- Job: stop the head of a vortex mixer from turning while it runs round a circle of 2 mm radius, at up to 4,200 rpm. Yaw at most ±0.5°.
- Datum: motor axis; heights from the shoulders of two fixed pillars.
- Pillars at x = ±43 mm: 4 mm steel journals above 12 mm hexagon shoulders. Clips sit 4.2 mm above the shoulders.
- The orbiting post is 12 mm thick here. A 4 mm steel pin, 50 mm long and centred in the post, lies along y at height 2 mm.
- The part is lowered over the post, past a 15 mm flange.
- A counterweight spins 1 mm below the shoulders. The housing's sides are at x = ±52 mm.
- Twist from a hand pressing with 25 N at 45 mm radius, friction 0.5: 560 N·mm.
- Its own sideways motion is not balanced, so mass counts.
- Greased, under a boot, 5 to 40 °C; years of quiet running. 3,000 a year.

The head may move in x and y but not turn. One flat cross does that: it slides along x on the pillars, while the pin slides along y in it.

I mould it in acetal, which runs quietly on greased steel at 0.002 x 440 = 0.88 m/s. It weighs about 9 g and shakes with 0.009 x 0.002 x 440² = 3.5 N; the same shape in steel would weigh 50 g and give 19 N.

- **Slots:** 4.1 mm wide, 0.1 mm over the journals and pin. Play alone lets the head yaw by 0.1/50 + 0.1/86 rad, about ±0.2°; slots of 4.2 mm would give ±0.4°.
- **Hub:** 40 mm, because the pin slot splits it. The twist puts only 560/50 = 11 N on each end of the pin, but at 2,700 MPa that would bend a 28 mm hub's 4 mm ring and the slot's walls by about 0.5°. With 4.2 mm slots the head would then yaw about ±0.9° and miss the ±0.5°. The 40 mm hub has a 10 mm ring, (10/4)³ = 16 times as stiff. Ring and walls bend by about 0.07°, the arms by 0.06° and the pin by 0.02°, 0.15° in all. With the play, the head yaws about ±0.35° under the twist.
- **Thickness:** 4 mm, with 0.2 mm of play under the clips.
- **Centre hole:** 20 mm passes the flange even with the post 2 mm off centre.
- **Pin slot:** its ends stay closed by 3.5 mm, because they alone join the left and right halves.
- **Pillar slots:** they are open at the ends. They run out to 49 mm, so a 3 mm end wall would reach 54 mm at full travel and hit the housing.

CAD program (CadQuery, mm):

```python
"""Slider."""

import math
import cadquery as cq

THROW = 2
GUIDE_X = 43
GUIDES = [(GUIDE_X, 0), (-GUIDE_X, 0)]
SLIDER_T = 4
SLIDER_W = 11
SLIDER_HUB = 40
SLIDER_HOLE = 20
SLIDER_PLAY = 0.1
PIN_D = 4
PIN_L = 50

slot, reach = PIN_D + SLIDER_PLAY, PIN_L + 2 * THROW + 4

guide_arm = (
    cq.Workplane("XY")
    .rect(2 * GUIDE_X + 10, SLIDER_W)
    .extrude(SLIDER_T)
    .edges("|Z")
    .fillet(2)
)
pin_arm = (
    cq.Workplane("XY")
    .rect(SLIDER_W, reach + 7)
    .extrude(SLIDER_T)
    .edges("|Z")
    .fillet(4)
)
body = (
    cq.Workplane("XY")
    .circle(SLIDER_HUB / 2)
    .extrude(SLIDER_T)
    .union(guide_arm)
    .union(pin_arm)
    .edges("|Z")
    .filter(lambda e: abs(math.hypot(e.Center().x, e.Center().y) - SLIDER_HUB / 2) < 0.01)
    .fillet(4)
)

hole = cq.Workplane("XY").circle(SLIDER_HOLE / 2).extrude(SLIDER_T)
pin_slot = cq.Workplane("XY").slot2D(reach, slot, 90).extrude(SLIDER_T)
guide_slots = (
    cq.Workplane("XY")
    .pushPoints(GUIDES)
    .slot2D(2 * THROW + 4 + slot, slot)
    .extrude(SLIDER_T)
)

result = body.cut(hole).cut(pin_slot).cut(guide_slots)
```
